A bench of high-voltage switchgear stands on a 6 mm steel floor. Once the station is on its plinth nobody can reach under that floor, so the bolts need threads that are already there. Design the part that provides them for one row of bolts.

Datum: the middle bolt, at the floor's underside. The row has three M12 bolts of class 8.8, at 0 and ±425 mm, through 13.5 mm holes in the floor. The outer two hold the bench's feet; the middle one holds an earth lead. Each is tightened to 25 kN, which exceeds any working load. The bolts may reach 31 mm below the floor, and there is free depth for that.

The floor is mild steel and can be welded from below before painting. The underside sees damp air from a cable pit. We build 300 stations with two rows each: 600 parts a year.

Three loose weld nuts would do the job, but each would have to be held in line with its hole. One bar carries all three threads at the right pitch and spreads the bolts' pull along the floor.

It is mild steel S235 flat bar, 40 × 12 mm, sawn to 930 mm, drilled and tapped M12, then welded under the floor and painted with it. During painting the threads are plugged and the floor is masked where the earth lead's lug will sit, so that the bolts run freely and the lug meets bare steel. Stock bar needs no other cutting.

The thickness comes from the thread. Over 12 mm the shear area is about 0.75 × π × 12 × 12 = 339 mm², so 25 kN gives 74 MPa, roughly half of what S235 bears in shear. The holes go right through, since the bolts come out below.

A width of 40 mm leaves 14 mm of steel beside each thread. The bar runs 40 mm past the outer bolts, which gives room for weld at the ends.

The part in OpenSCAD (millimetres):

```openscad
// Bench anchor bar.

$fn = 96;
eps = 0.01;

function row(count, pitch, middle = 0) =
    [for (k = [0 : count - 1]) middle + (k - (count - 1) / 2) * pitch];

ANCHOR_BAR = [40, 12];
BENCH_W = 790;
BENCH_RAIL = [100, 60, 8];
LEG_Y = row(2, BENCH_W + BENCH_RAIL[1]);
BENCH_ANCHORS = row(3, LEG_Y[1]);  // two feet and an earth bolt on each anchor bar

d = 12;
holes = BENCH_ANCHORS;

wide = ANCHOR_BAR[0];
thick = ANCHOR_BAR[1];
length = holes[len(holes) - 1] - holes[0] + 2 * wide;

difference() {
    translate([-wide / 2, -length / 2, -thick])
        cube([wide, length, thick]);

    for (y = holes)
        translate([0, y, -thick - eps])
            cylinder(d = d, h = thick + 2 * eps);
}
```
